The left side of a drone's nose needs a piece that carries the camera, shields its flank in a crash and holds its angle. It fits on a standoff 5 mm in diameter and 30 mm high, between two plates, and is pushed on by hand. From the standoff's foot, the camera's tilt axis is 6.5 mm ahead and 15 mm up, and the camera's side face is 5.5 mm inboard of the standoff's axis. An M2 x 10 screw on a wave washer, 5 mm across and 0.5 mm thick, runs along the tilt axis into a 4.5 mm deep thread in the camera. The pilot turns the camera by hand between 23 degrees down and 40 degrees up, and it must stay there under vibration. We need 20,000 a year.

A soft part can grip, damp and take knocks at once, so I mould it in TPU. The screw squeezes 6 mm of it against the camera, and that friction holds the angle. The wave washer keeps up the pressure as the plastic settles. This depth leaves 3.5 mm of the screw in the camera's thread.

The standoff's bore is 4.9 mm in the middle and opens to 5.2 mm at both ends. Two core pins can meet there and draw out, and the guard slides on easily before it grips.

The body is 7.2 mm thick with a 1.4 mm raised shield outside, and it fills the full 30 mm between the plates. Three pockets from the inner side, 5.5 mm deep, thin the thick areas and leave walls of 1.5 to 2.5 mm round them, except at the boss. One lies below the screw's boss, one runs round the boss's front and top, and one runs behind the standoff from 2 to 28 mm above the foot. Without the second, nearly 8 mm would stay solid above the camera screw and 6.6 mm ahead of it. With a rear pocket at mid-height only, 5.4 mm would stay behind the standoff's upper end and 4.4 mm behind its lower end. All these places would sink. The boss stays 3.5 mm thick round the screw's hole and 4.2 mm at its lower front, and a short lump, up to 4.7 mm thick, stays between the screw and the standoff. All this backs the face that rubs. It will sink a little, so the first mouldings must show that this face still lies flat on the camera. A round boss reaches inboard to the camera's face, so only the boss rubs. The screw's head sits in a counterbore, out of harm's way.

CAD program (build123d, mm):

```python
"""Left guard."""

import functools
import math
from build123d import *

PLATE_T = 3
M2_HOLE = 2.2
POST_H = 30
FRONT_X = -85
POST_Y = 15
BOTTOM_Z = 3  # underside of the drone's bottom plate, above the ground
ARM_Z = BOTTOM_Z + PLATE_T
DRAFT = 1
CAMERA_W = 19
PIVOT_X = -91.5
PIVOT_Z = 21
CAMERA_SCREW_SINK = 4.3
WAVE_D = 5
GUARD_IN, GUARD_OUT, SHIELD_T, GUARD_BORE = 11.2, 18.4, 1.4, 4.9
GUARD = [(-8, 0, 1.5), (7, 0, 1.5), (7, 8.5, 2), (11.5, 12.5, 2), (8, 22, 3), (8, POST_H, 1.5), (-6, POST_H, 3), (-18.5, 10.5, 2)]
SHIELD = [(-8, 5, 2), (0.5, 5, 2), (10.3, 12.7, 2), (7, 22, 3), (7, POST_H - 1, 1.5), (-5.4, POST_H - 1, 3), (-16.8, 11, 1.5)]
# Pockets below the screw's boss, round its front and top, and behind the standoff: x, z, corner radius
GUARD_CORES = [[(-7.3, 2, 1), (-4.2, 2, 1), (-4.2, 9.3, 1), (-12.5, 12.5, 1), (-15.5, 10.5, 1)],
               [(-4.2, 19.6, 0.8), (-4.2, 27.5, 0.6), (-5.7, 27.5, 0.6), (-14.4, 14, 0.8), (-11.1, 14, 0.8), (-11.1, 16.3, 3), (-9, 19.6, 3)],
               [(4.2, 2, 0.4), (5.5, 2, 0.4), (5.5, 9.7, 1), (9.2, 13, 1), (6.4, 21, 1), (6.4, 28, 0.8), (4.2, 28, 0.8)]]
GUARD_CORE_DEPTH = 5.5


def rounded(corners):
    """A face through corners (x, y, radius)."""
    with BuildSketch() as sketch:
        with BuildLine():
            FilletPolyline(*[c[:2] for c in corners], radius=[c[2] for c in corners], close=True)
        make_face()
    return sketch.sketch


def turned(profile):
    """The half section of a round piece through (diameter, z), standing in the XZ plane."""
    with BuildSketch(Plane.XZ) as sketch:
        Polygon(*[(d / 2, z) for d, z in profile], align=None)
    return sketch.sketch


GUARD_PIVOT = (PIVOT_X - FRONT_X, PIVOT_Z - ARM_Z)


def guard_bore():
    """Two core pins meet in the middle, where the guard grips its standoff."""
    mouth = GUARD_BORE + POST_H * math.tan(math.radians(0.6))
    return turned([(0, 0), (mouth, 0), (GUARD_BORE, POST_H / 2), (mouth, POST_H), (0, POST_H)])


def guard_pockets():
    inner = Plane.XZ.offset(GUARD_IN - POST_Y)
    with BuildPart() as pockets:
        for corners in GUARD_CORES:
            extrude(inner * rounded(corners), GUARD_CORE_DEPTH, dir=(0, -1, 0), taper=DRAFT)
    return pockets.solids()


@functools.cache
def make_left_guard():
    """Its origin is the foot of the standoff."""
    inner, outer = (Plane.XZ.offset(y - POST_Y) for y in (GUARD_IN, GUARD_OUT))
    with BuildPart() as guard:
        extrude(inner * rounded(GUARD), GUARD_OUT - GUARD_IN, dir=(0, -1, 0), taper=DRAFT)
        extrude(outer * rounded(SHIELD), SHIELD_T, dir=(0, -1, 0), taper=20)
        with BuildSketch(inner):
            with Locations(GUARD_PIVOT):
                Circle(4.5)
        extrude(amount=CAMERA_W / 2 - GUARD_IN, taper=DRAFT)
        with Locations(outer.offset(SHIELD_T)):
            with Locations(GUARD_PIVOT):
                CounterBoreHole(M2_HOLE / 2, WAVE_D / 2 + 0.15, CAMERA_SCREW_SINK)
            with Locations((-0.5, 16.5, 2.2)):
                Sphere(3, mode=Mode.SUBTRACT)
        add(guard_pockets(), mode=Mode.SUBTRACT)
        revolve(guard_bore(), Axis.Z, mode=Mode.SUBTRACT)
    return guard.part


result = make_left_guard()
```
